The drive of a robot's lift sits between two end plates. It needs a cover all round that keeps out dust, showers and fingers.

Datum: the drive shaft's axis, which lies level, and the inner face of the plate next to the lift.

- The plates are 126 mm apart. Each reaches 40 mm to both sides of the axis, 41 mm above it and 99 mm below.
- Four 10 mm posts, 126 mm long, join the plates, ±32 mm to the sides, 33 mm above and 91 mm below the axis. They carry the drive's forces, and the cover must not hold the plates off them.
- The actuator has a radius of 36.5 mm about the axis, and a tail 73 mm wide that reaches 73.5 mm below it.
- A 5 mm rubber-sheathed lead enters at the rear side, 82 mm below the axis and 104 mm from the datum face.
- The cover comes off once the outer plate is removed.
- Two a year.

A closed tube has no seam to seal and slides off over the posts. I saw it from 80 × 140 mm rectangular section in 6063, the same outline as the end plates, so its ends meet them all round.

The wall is 2 mm. Inside, that leaves 1 mm beside the posts and 1.5 mm beside the actuator. A 4 mm wall would foul both.

Length is the one size that matters. At 126 mm, the length of the posts, dry ends would leave no room for error: a longer tube would hold the plates off the posts, and a shorter one would leave a gap for dust and water. So I face the saw cut until the tube is 0.1 to 0.3 mm shorter than the posts, and draw it at 125.8 mm. Both ends are bedded in a non-hardening sealant, which fills the gap and still lets the cover come off. The cover needs no screws of its own, though the plates won't clamp it: they keep it from sliding off, the posts inside let it shift sideways by 1 mm at most, and the sealant keeps it from rattling.

The lead passes through a 12 mm hole, which takes a rubber grommet. The grommet's 8 mm bore is wider than the lead, so the gap must be sealed.

CAD program (OpenSCAD, mm):

```openscad
// Lift case. z runs along the shaft's axis from the datum face to the outer plate; y points up, and -x to the rear.

$fn = 96;

THIN = 2;
LEAD_HOLE = 12;
LIFT_BOX = [80, 140];
LIFT_BOX_UP = 41;
LIFT_TUBE_L = 126;  // between the plates, as the posts set it
SEALANT_GAP = 0.2;  // 0.1 to 0.3 shorter than the posts; both ends are bedded in non-hardening sealant
eps = 0.01;

LIFT_LEAD_HOLE = [-LIFT_BOX[0] / 2, -82, LIFT_TUBE_L - 22];

module lift_outline() {
    translate([-LIFT_BOX[0] / 2, LIFT_BOX_UP - LIFT_BOX[1]])
        square(LIFT_BOX);
}

module case() {
    difference() {
        linear_extrude(LIFT_TUBE_L - SEALANT_GAP)
            difference() {
                lift_outline();
                offset(delta = -THIN) lift_outline();
            }
        translate(LIFT_LEAD_HOLE - [eps, 0, 0])
            rotate([0, 90, 0])
                cylinder(d = LEAD_HOLE, h = THIN + 2 * eps);
    }
}

case();
```
